Pulling a tab on a wide network plug must free two sprung port flaps, one on each side. Design the piece that links tab and flaps.

Datum in mm: x = 0 mid-plane, y = 0 port face, nose toward -y, z = 0 nose underside.

- Side channels: |x| 8.6 to 9.17, z 1.45 to 7.05, open at the rear, y 17.
- Flaps rest in pockets reaching in to |x| 7.6, behind shoulders at y -18.6. Push them out about 1 mm. Ahead of the shoulders a notch, z 3.2 to 5.3, runs to y -21.7.
- Retaining slots: |x| 7.55 to 8.25, y -18.1 to -13.5, z 0.7 to 7.8.
- Stop pockets: |x| 6.6 to 8.6, y 7.25 to 9.65, z 2.85 to 5.65. Travel is 2.
- Return springs, 1.5 diameter, push forward at (±7.55, 4.25) from y 7.65.
- Cable top behind the housing: z 9.85. A soft tab is moulded on above it.
- Pull 30 N; 50,000 yearly.

One U of 0.4 mm 304 stainless strip, made in a progressive die, reaches both flaps and bridges the cable. Its arms fit the 0.57 mm deep channels, which a moulded arm could hardly do.

Each arm dips inward by 1 mm so that the flap can rest outside it. Ahead of the dip, a 26° wiper climbs back out, and a 2 mm pull carries it under the flap. The tip is 1.8 mm high to pass the notch and is tucked in by 0.25 mm. Keeper tabs 6.8 mm high run in the retaining slots, so the arms can't splay.

A lug lanced from each arm takes the spring and stops the travel both ways. At 15 N a lug, the bend may see 15 x 1.35/(2.5 x 0.4²/6) = 300 MPa, so the strip must be cold-rolled.

The bridge lies at z 11.1. Its tongue has a 5 x 1.4 mm slot, through which the tab's plastic keys itself.

The model, in FreeCAD:

```python
"""QSFP slider."""

import math
import FreeCAD as App
import Part
from FreeCAD import Vector

Q_SHEET = 0.4
Q_RELIEF = 0.5
Q_W = 18.35
Q_BLOCK = 17
Q_SEAM = 4.25
Q_ARM_X = 8.9
Q_ARM_H = 5.3
Q_DIP = 1
Q_TUCK = 0.25
Q_TIP_H = 1.8
Q_KINKS = (-10.5, -14, -18.65, -20.7, -21.5)  # into the dip, its floor, up the 26 degree wiper, its crest, the tucked tip
Q_ARM_END, Q_KEEPER_L, Q_KEEPER_H = -17.8, 2, 6.8  # an arm ends in two tabs that run behind lips of the shells
Q_LUG_Y, Q_LUG_X, Q_LUG_H, Q_LANCE = 7.25, 6.8, 2.5, (5.1, 8.3)
Q_YOKE, Q_YOKE_Z = (Q_BLOCK + 0.3, Q_BLOCK + 5.5), 11.1
Q_TONGUE_W, Q_TONGUE_L, Q_KEY, Q_KEY_Y = 9, 4, (5, 1.4), 2  # the tab is moulded through this slot


def span(middle, size):
    return middle - size / 2, middle + size / 2


def block(xs, ys, zs):
    """A block between the given limits."""
    return Part.makeBox(xs[1] - xs[0], ys[1] - ys[0], zs[1] - zs[0], Vector(xs[0], ys[0], zs[0]))


def bent(middle_line, t):
    """The section of a strip of thickness t that is bent to an inner radius of one thickness."""
    points = [Vector(x, y, 0) for x, y in middle_line]
    ways = [(b - a).normalize() for a, b in zip(points, points[1:])]
    normals = [Vector(-way.y, way.x, 0) for way in ways]

    def side(d):
        outline = [points[0] + normals[0] * d]
        for p, a, b in zip(points[1:], normals, normals[1:]):
            middle = (a + b).normalize()
            turn = math.copysign(1.5 * t, a.cross(b).z)
            centre = p + middle * (turn / middle.dot(a))
            outline += [centre + n * (d - turn) for n in (a, middle, b)]
        return outline + [points[-1] + normals[-1] * d]

    left, right = side(t / 2), side(-t / 2)
    section = []
    last = right[0]
    for outline in (left, right[::-1]):
        section.append(Part.LineSegment(last, outline[0]).toShape())
        last = outline[0]
        for i in range(1, len(outline) - 1, 3):
            start, middle, end = outline[i:i + 3]
            section.append(Part.LineSegment(last, start).toShape())
            section.append(Part.Arc(start, middle, end).toShape())
            last = end
        section.append(Part.LineSegment(last, outline[-1]).toShape())
        last = outline[-1]
    return Part.Face(Part.Wire(section))


Q_ARM_LINE = [(Q_ARM_X, Q_YOKE[1]), *zip((Q_ARM_X, Q_ARM_X - Q_DIP, Q_ARM_X - Q_DIP, Q_ARM_X, Q_ARM_X - Q_TUCK), Q_KINKS)]


def make_qsfp_slider():
    low, high = span(Q_SEAM, Q_ARM_H)
    tip_low, tip_high = span(Q_SEAM, Q_TIP_H)
    slider = bent(Q_ARM_LINE, Q_SHEET).extrude(Vector(0, 0, Q_ARM_H)).translated(Vector(0, 0, low))
    for zs in ((low, tip_low), (tip_high, high)):
        slider = slider.cut(block((0, Q_W), (Q_KINKS[-1] - 1, Q_ARM_END), zs))  # the narrow tip wipes the cage's flap out
    keeper = block(span(Q_ARM_X - Q_DIP, Q_SHEET), (Q_ARM_END, Q_ARM_END + Q_KEEPER_L), span(Q_SEAM, Q_KEEPER_H))
    slope = Part.Face(Part.makePolygon([
        Vector(0, Q_YOKE[0], low),
        Vector(0, Q_YOKE[1], low),
        Vector(0, Q_YOKE[1], high),
        Vector(0, Q_YOKE[0], low),
    ])).extrude(Vector(Q_W, 0, 0))
    window = block((0, Q_W), Q_LANCE, span(Q_SEAM, Q_LUG_H + 2 * Q_RELIEF))
    lug = bent(
        [(Q_ARM_X, Q_LANCE[1]), (Q_ARM_X, Q_LUG_Y + Q_SHEET / 2), (Q_LUG_X, Q_LUG_Y + Q_SHEET / 2)],
        Q_SHEET,
    ).extrude(Vector(0, 0, Q_LUG_H)).translated(Vector(0, 0, Q_SEAM - Q_LUG_H / 2))
    yoke = bent(
        [(Q_ARM_X, high), (Q_ARM_X, Q_YOKE_Z), (0, Q_YOKE_Z)],
        Q_SHEET,
    ).extrude(Vector(0, 0, Q_YOKE[1] - Q_YOKE[0]))
    yoke = yoke.rotated(Vector(0, 0, 0), Vector(1, 0, 0), 90).translated(Vector(0, Q_YOKE[1], 0))
    slider = slider.fuse(keeper).cut(slope).cut(window).fuse(lug).fuse(yoke).removeSplitter()
    slider = slider.fuse(slider.mirror(Vector(0, 0, 0), Vector(1, 0, 0)))
    tongue = block(span(0, Q_TONGUE_W), (Q_YOKE[1], Q_YOKE[1] + Q_TONGUE_L), span(Q_YOKE_Z, Q_SHEET))
    r = Q_KEY[1] / 2
    x = Q_KEY[0] / 2 - r
    key = Part.Face(Part.Wire([
        Part.LineSegment(Vector(-x, -r, 0), Vector(x, -r, 0)).toShape(),
        Part.Arc(Vector(x, -r, 0), Vector(x + r, 0, 0), Vector(x, r, 0)).toShape(),
        Part.LineSegment(Vector(x, r, 0), Vector(-x, r, 0)).toShape(),
        Part.Arc(Vector(-x, r, 0), Vector(-x - r, 0, 0), Vector(-x, -r, 0)).toShape(),
    ])).extrude(Vector(0, 0, 2 * Q_SHEET))
    key = key.translated(Vector(0, Q_YOKE[1] + Q_KEY_Y, Q_YOKE_Z - Q_SHEET))
    return slider.fuse(tongue).cut(key).removeSplitter()


result = make_qsfp_slider()
Part.show(result)
```
